When a punch pin withdraws from sheet metal, the sheet sticks to it. We need a part, 10,000 a year, that pushes it off and lets the user see a scribed mark round the pin beforehand.

It mounts on the flat face of the punch jaw, 9 mm wide. An M2.5 screw comes through that face and ends 1.7 mm beyond it; take its axis as datum. The pin, 1.48 mm across, stands 31.2 mm ahead of it and 5.5 mm proud of the face. The jaw ends 4.4 mm further on. When shut, a rivet stands 8.3 mm behind the screw.

The die face stands 13.3 mm from the jaw face when open and 5.15 mm when shut, with up to 1 mm of sheet on it. Leave at least 4 mm to slide work in. The sheet needs at least 50 N on it as the pin breaks through. Users should be able to replace the part.

A sprung leaf does both jobs. It is spring steel, stamped, bent, hardened and tempered, 8.8 mm wide. The root lies flat on the jaw and is tapped M2.5, so one screw frees it.

From a 6 mm radius bend, the leaf leans 11.5° away from the jaw for 27.8 mm. Open, it stands 1 mm beyond the pin's tip, so the sheet comes fully off, and it leaves 6.2 mm to the die.

At break-through it is bent about 2.6 mm. With a mean thickness of 1.12 mm it gives roughly 30 N/mm, so nearly 80 N. Grinding the back from 1.4 mm at the root to 0.9 mm at the tip shares the bend along the leaf. Even so the root sees about 900 MPa when shut on 1 mm sheet, so this is a wearing part.

The window is 5.8 × 4.8 mm, much larger than the pin, for sight of the mark and for the leaf's swing. The back's long edges are bevelled down to 0.8 mm.

CAD program (CadQuery, mm):

```python
"""Stripper. The screw's axis is at x = 7 and the jaw's face at y = -7.2; the pin lies toward -x, the die toward -y."""

import math

import cadquery as cq

FACE = -7.2
LEAF_EDGE, LEAF_W, LEAF_R, LEAF_BEND_X, LEAF_ANGLE, LEAF_L = 0.8, 8.8, 6, 1.6, 11.5, 27.8
LEAF_T, LEAF_BEVEL = 1.4, 0.6  # its back is thicker than its edges
LEAF_TIP, LEAF_TAPER = 0.9, 0.9  # the thickness at the tip, and the angle of the ground back
WINDOW, WINDOW_AT = (5.8, 4.8), 23.2
LEAF_END, LEAF_SCREW_X = 12, 7  # the root is tapped for a screw from the jaw's back
CAP_D = 2.5


def bend(radius, angle):
    """The point of the bend at this radius, this many degrees from the root."""
    a = math.radians(angle)
    return (LEAF_BEND_X - radius * math.sin(a), FACE - LEAF_R - LEAF_T + radius * math.cos(a))


angle = math.radians(LEAF_ANGLE)
along = cq.Vector(-math.cos(angle), -math.sin(angle), 0)
across = cq.Vector(math.sin(angle), -math.cos(angle), 0)
leaf = cq.Vector(*bend(LEAF_R + LEAF_T, LEAF_ANGLE), 0)
tip = leaf + along * LEAF_L
tip_far = tip + across * LEAF_T

part = (
    cq.Workplane("XY")
    .moveTo(LEAF_END, FACE)
    .lineTo(LEAF_BEND_X, FACE)
    .threePointArc(bend(LEAF_R + LEAF_T, LEAF_ANGLE / 2), bend(LEAF_R + LEAF_T, LEAF_ANGLE))
    .lineTo(tip.x, tip.y)
    .lineTo(tip_far.x, tip_far.y)
    .lineTo(*bend(LEAF_R, LEAF_ANGLE))
    .threePointArc(bend(LEAF_R, LEAF_ANGLE / 2), bend(LEAF_R, 0))
    .lineTo(LEAF_END, FACE - LEAF_T)
    .close()
    .extrude(LEAF_W / 2, both=True)
)

ground = (
    cq.Workplane("XY")
    .box(4 * LEAF_L, LEAF_T, 2 * LEAF_W, centered=(True, False, True))
    .rotate((0, 0, 0), (0, 0, 1), LEAF_TAPER)
    .translate((0, LEAF_TIP - LEAF_T, 0))
    .rotate((0, 0, 0), (0, 0, 1), LEAF_ANGLE)
    .translate(tip)
)
window = (
    cq.Workplane(cq.Plane(leaf + along * WINDOW_AT, along, across))
    .slot2D(*WINDOW)
    .extrude(LEAF_T)
)
screw = (
    cq.Workplane("XZ", origin=(LEAF_SCREW_X, FACE, 0))
    .circle(CAP_D / 2)
    .extrude(LEAF_T)
)
bevel = (
    cq.Workplane(cq.Plane(tip, (0, 0, 1), along * -1))
    .center(LEAF_W / 2, 0)
    .polyline([(LEAF_BEVEL, 0), (0, LEAF_T - LEAF_EDGE), (-LEAF_BEVEL, 0), (0, -LEAF_T)])
    .close()
    .extrude(2 * LEAF_L)
)

result = part.cut(ground).cut(window).cut(screw).cut(bevel).cut(bevel.mirror("XY"))
```
